- Job: steady the free end of a pinion that swings a robot's two front flippers. 30 a year.
- Datum: the flipper shaft's axis, at (0, 0). The pinion's axis is at (43, 0).
- The pinion ends in a 20 x 32 x 7 ball bearing, fitted from the gear side.
- Load: about 2 kN radially, the bearing's share of a 4.3 kN tooth force when the clutch slips.
- One face lies on the hull's side wall, 4 mm thick, which can take screws from outside.
- A leg of the gear case presses on the other face, over x 68 to 81 and y -27 to 11. It leaves 8 mm to the wall. Two M5 screws pass into it at (74, -20) and (74, 4).
- Keep clear of four M4 locknuts on the wall, 26 mm from the shaft's axis at 45° to x and y.
- Dry, inside the hull.

The part is a bearing seat between a wall and a leg, so a flat plate filling the 8 mm gap does the job. It is milled from 6061, and needs no coating inside the hull.

The seat is 31.98 mm, slightly under the bearing's 32, and 7 mm deep. The last 1 mm narrows to 28 mm and stops the outer ring. At 2 kN the seat sees only 2000 / (32 × 7) = 9 MPa.

Two clearance holes let the leg's screws through. They sit to one side, so two M5 threads at (43, ±23) straddle the bearing and pull the plate to the wall right where the load arrives. Each has the full 8 mm of thread, and 4.5 mm of metal to the seat.

Towards the flipper shaft the outline narrows to a nose at x = 23. That leaves 4 mm beside the seat, and its sloping flanks pass the locknuts.

The model, in FreeCAD:

```python
"""Pinion plate."""

import math

import FreeCAD as App
import Part
from FreeCAD import Vector

SPUR_MODULE = 2
SPUR_TEETH = (13, 30)
SPUR_CENTRES = SPUR_MODULE * sum(SPUR_TEETH) / 2
PINION_PLATE_T = 8
REAR_LEG = [(74, -20), (74, 4)]
PINION_SCREWS = [(SPUR_CENTRES, -23), (SPUR_CENTRES, 23)]
SEAT = -0.02
CLEAR = {2: 2.4, 3: 3.4, 4: 4.5, 5: 5.5, 6: 6.6, 8: 9}


def outline(points):
    """A polygon; a third number at a corner is its radius."""
    corners = [Vector(p[0], p[1], 0) for p in points]
    arcs = []
    for i, p in enumerate(points):
        corner, r = corners[i], p[2]
        back = (corners[i - 1] - corner).normalize()
        ahead = (corners[(i + 1) % len(corners)] - corner).normalize()
        half = back.getAngle(ahead) / 2
        inward = (back + ahead).normalize()
        setback = r / math.tan(half)
        start = corner + back * setback
        middle = corner + inward * (r / math.sin(half) - r)
        end = corner + ahead * setback
        arcs.append((start, middle, end))
    edges = []
    for i, (start, middle, end) in enumerate(arcs):
        edges.append(Part.Arc(start, middle, end).toShape())
        edges.append(Part.LineSegment(end, arcs[(i + 1) % len(arcs)][0]).toShape())
    return Part.Face(Part.Wire(edges))


def drilled(shape, d, centres, a, b):
    return shape.cut([Part.makeCylinder(d / 2, b - a, Vector(x, y, a)) for x, y in centres])


def make_pinion_plate():
    plate = outline([(23, -10, 6), (36, -29, 5), (81, -27, 3), (81, 11, 3), (47, 30, 8), (36, 29, 5), (23, 10, 6)])
    plate = plate.extrude(Vector(0, 0, PINION_PLATE_T))
    plate = drilled(plate, 32 + SEAT, [(SPUR_CENTRES, 0)], 0, 7)
    plate = drilled(plate, 28, [(SPUR_CENTRES, 0)], 0, PINION_PLATE_T)
    plate = drilled(plate, CLEAR[5], REAR_LEG, 0, PINION_PLATE_T)
    plate = drilled(plate, 5, PINION_SCREWS, 0, PINION_PLATE_T)
    return plate


result = make_pinion_plate()
Part.show(result)
```
